The shaft of a drone motor joins a propeller and the rotating housing under it to two ball bearings. Take heights from the motor's mounting face.

- Bearings: 4 mm bore, from 2.5 to 6.5 mm and from 10.5 to 14.5 mm. The shaft must slide out of them by hand for repair, yet have no end play in use.
- Housing: aluminium, with a 5.5 mm bore from 15.7 to 19.8 mm, fixed for good.
- Propeller: 5 mm bore, held on top of the housing by an M5 nut; the two take 12 mm of height.
- Below the mounting face there is a free hole, 7 mm across and 6 mm deep.

The propeller pulls up with 16.6 N and takes 0.21 N m. Speed is up to 39,960 rpm, in damp and dust. Every gram counts, and 20,000 are made a year.

A journal that slides in its bearings must resist wear and rust, so I take stainless 420, turned, hardened, then ground on the journal and the housing's seat.

The journal is 3.99 mm, just loose in a 4 mm bearing. A shoulder at 14.5 mm rests on the upper bearing. The lower end is tapped M2.5, 5 mm deep, for a screw and washer that hold the shaft against the lower bearing with an O-ring between; its give must be tested. The end stops at 1.7 mm, so the screw's head has room in the free hole.

The seat is 5.53 mm, a 0.03 mm press in the housing. Below it a 7 mm collar takes the pull of the propeller's nut, so nut and collar clamp propeller and housing together. The M5 end stands 15.2 mm above the housing.

A 2.05 mm bore runs through. Beyond the tapped hole it saves about 0.7 g a shaft and costs the journal only 7% of its bending stiffness.

The part in FreeCAD (millimetres):

```python
"""Shaft."""

import FreeCAD as App
import Part
from FreeCAD import Vector

BASE_H = 14.5
BELL_CEILING = 15.7
HUB_TOP = 19.8
SHAFT_END, SHAFT_TIP, SHAFT_D, SHAFT_SEAT, SHAFT_BORE = 1.7, 35, 3.99, 5.53, 2.05  # the journal slides in the bearings
SHAFT_STEP = 5.4
SHAFT_COLLAR = 7
COLLAR_T = 0.8
PROP_D = 5
SHAFT_TAP = 2.5
SHAFT_TAP_DEPTH = 5


def lathe(points):
    """A half section in radius and height, to revolve about Z."""
    corners = [Vector(r, 0, z) for r, z in points]
    return Part.Face(Part.makePolygon(corners + corners[:1]))


c, collar = 0.3, BELL_CEILING - COLLAR_T
section = [(SHAFT_TAP / 2, SHAFT_END), (SHAFT_D / 2 - c, SHAFT_END), (SHAFT_D / 2, SHAFT_END + c), (SHAFT_D / 2, BASE_H), (SHAFT_STEP / 2, BASE_H), (SHAFT_STEP / 2, collar),
           (SHAFT_COLLAR / 2, collar), (SHAFT_COLLAR / 2, BELL_CEILING), (SHAFT_SEAT / 2, BELL_CEILING), (SHAFT_SEAT / 2, HUB_TOP - 0.5), (PROP_D / 2, HUB_TOP - 0.2),
           (PROP_D / 2, SHAFT_TIP - 0.5), (PROP_D / 2 - 0.5, SHAFT_TIP), (SHAFT_BORE / 2, SHAFT_TIP), (SHAFT_BORE / 2, SHAFT_END + SHAFT_TAP_DEPTH), (SHAFT_TAP / 2, SHAFT_END + SHAFT_TAP_DEPTH)]
shaft = lathe(section).revolve(Vector(0, 0, 0), Vector(0, 0, 1), 360)

result = shaft
Part.show(result)
```
